- Ends a cylinder's push rod and carries the swivel bearings of the yoke above it. Datum: the end face of the rod's tube, z = 0.
- Tube: 24.93 mm outside, threaded M20 × 1 inside for 16 mm.
- At assembly a 25 mm bush and a wiper for the rod pass over this part, on a film that keeps the wiper off any spanner flats.
- Bearings: two, 12 × 28 × 8 mm, from z = 19.5 to 35.5 mm. A 3 mm washer and an M6 × 16 screw clamp their inner rings from above.
- The yoke's end is at z = 12 mm. Above it a fixed ring with a 20 mm bore reaches up to the bearings.
- Thrust: 2,730 N, push and pull.
- The rod's threads are tightened to 50 N m through this part, since no tool may grip the tube.
- It stands outside the seal, in room air.

Stainless 303 needs no plating outside the seal and turns well, so the whole part comes off the lathe apart from two milled flats and a ground journal.

From below it has an M20 × 1 thread, 14 mm long with a relief, then a collar of 24.8 mm. That is just under the rod's size, so bush and wiper slide over it. The collar ends at z = 10.5 mm, 1.5 mm short of the yoke.

Flats 19 mm apart take the 50 N m in solid metal. They start 2 mm up, so a full round rim still seats on the tube.

A 16 mm neck passes the fixed ring with 2 mm all round and ends in the bearings' shoulder. The peak thrust presses there with about 36 MPa.

The 12 mm journal is 15.5 mm long, 0.5 mm less than the two bearings, so the washer clamps the rings and not the journal. The M6 thread is 16 mm deep; the screw uses 12.5 mm.

The part in CadQuery (millimetres):

```python
"""Rod end."""

import cadquery as cq

LEG_L = 617  # the whole leg, retracted, between the centres of its end joints
TRIP_PAST = 3  # from each end of the stroke to where its limit switch trips
OVERRUN_DOWN = 8
CORE = {3: 2.5, 4: 3.3, 5: 4.2, 6: 5, 8: 6.8}
FINE = 1  # pitch of the M20 thread
LEAD_IN = 0.5
BEARING_ID = 12
JOURNAL_D = BEARING_ID - 0.01  # ground, g6
HUB_D = 16
FOOT_YOKE_H = 88
HEAD_YOKE_H = 54
RING_NUT_T = 7.5
BOX_H = 38
LID_T = 9
HOUSING_H = 30
HOUSING_SPIGOT_HIGH = 3
BUFFER_T = 14
NUT_L = 45
CARRIER_L = 40
ROD_SEAT_DEEP = 16
ROD_L = 289
RELIEF_W = 2
END_THREAD_D = 20
END_THREAD_L = 14
END_RELIEF_D = 18.4
COLLAR_D, COLLAR_L, COLLAR_EDGE = 24.8, 10.5, 1  # the rod end's collar, over which bush and wiper pass
COLLAR_AF, COLLAR_RIM = 19, 2  # the only spanner flats of the rod, in solid metal
SWIVEL_L, SWIVEL_THREAD, SWIVEL_DRILLED = 15.5, 16, 20
Z_BOX = FOOT_YOKE_H + LID_T
Z_ROOF = Z_BOX + BOX_H
Z_BARREL = Z_ROOF + HOUSING_H
Z_BUFFER = Z_BARREL + HOUSING_SPIGOT_HIGH
Z_NUT = Z_BUFFER + BUFFER_T + OVERRUN_DOWN + TRIP_PAST
Z_CARRIER = Z_NUT + NUT_L
Z_ROD = Z_CARRIER + CARRIER_L - ROD_SEAT_DEEP
Z_ROD_END = Z_ROD + ROD_L
Z_SWIVEL = LEG_L - HEAD_YOKE_H + RING_NUT_T


def half_section(points):
    """The half section of a round piece, from (radius, z) corners."""
    return cq.Workplane("XZ").polyline(points).close()


def sunk(body, diameter, depth):
    """A flat-bottomed hole, down from the top of the body."""
    return body.faces(">Z").workplane(origin=(0, 0, 0)).hole(diameter, depth)


def tapped(body, size, thread, drilled):
    return sunk(sunk(body, size, thread), CORE[size], drilled)


def spanner_flats(body, across, length, z):
    """Two flats that face along y, up from z."""
    return body.cut(
        cq.Workplane("XY", origin=(0, 0, z))
        .rarray(1, 2 * across, 1, 2)
        .box(2 * across, across, length, centered=(True, True, False))
    )


END_SHOULDER = Z_SWIVEL - Z_ROD_END
END_TOP = END_SHOULDER + SWIVEL_L

thread, relief, collar, neck, journal = END_THREAD_D / 2, END_RELIEF_D / 2, COLLAR_D / 2, HUB_D / 2, JOURNAL_D / 2
end = half_section([
    (0, -END_THREAD_L), (thread - FINE, -END_THREAD_L), (thread, FINE - END_THREAD_L), (thread, -RELIEF_W), (relief, -RELIEF_W),
    (relief, 0), (collar, 0), (collar, COLLAR_L - COLLAR_EDGE), (collar - COLLAR_EDGE, COLLAR_L), (neck, COLLAR_L), (neck, END_SHOULDER),
    (journal, END_SHOULDER), (journal, END_TOP - LEAD_IN), (journal - LEAD_IN, END_TOP), (0, END_TOP),
]).revolve(360, (0, 0, 0), (0, 1, 0))
end = spanner_flats(end, COLLAR_AF, COLLAR_L, COLLAR_RIM)
end = tapped(end, 6, SWIVEL_THREAD, SWIVEL_DRILLED)

result = end
```
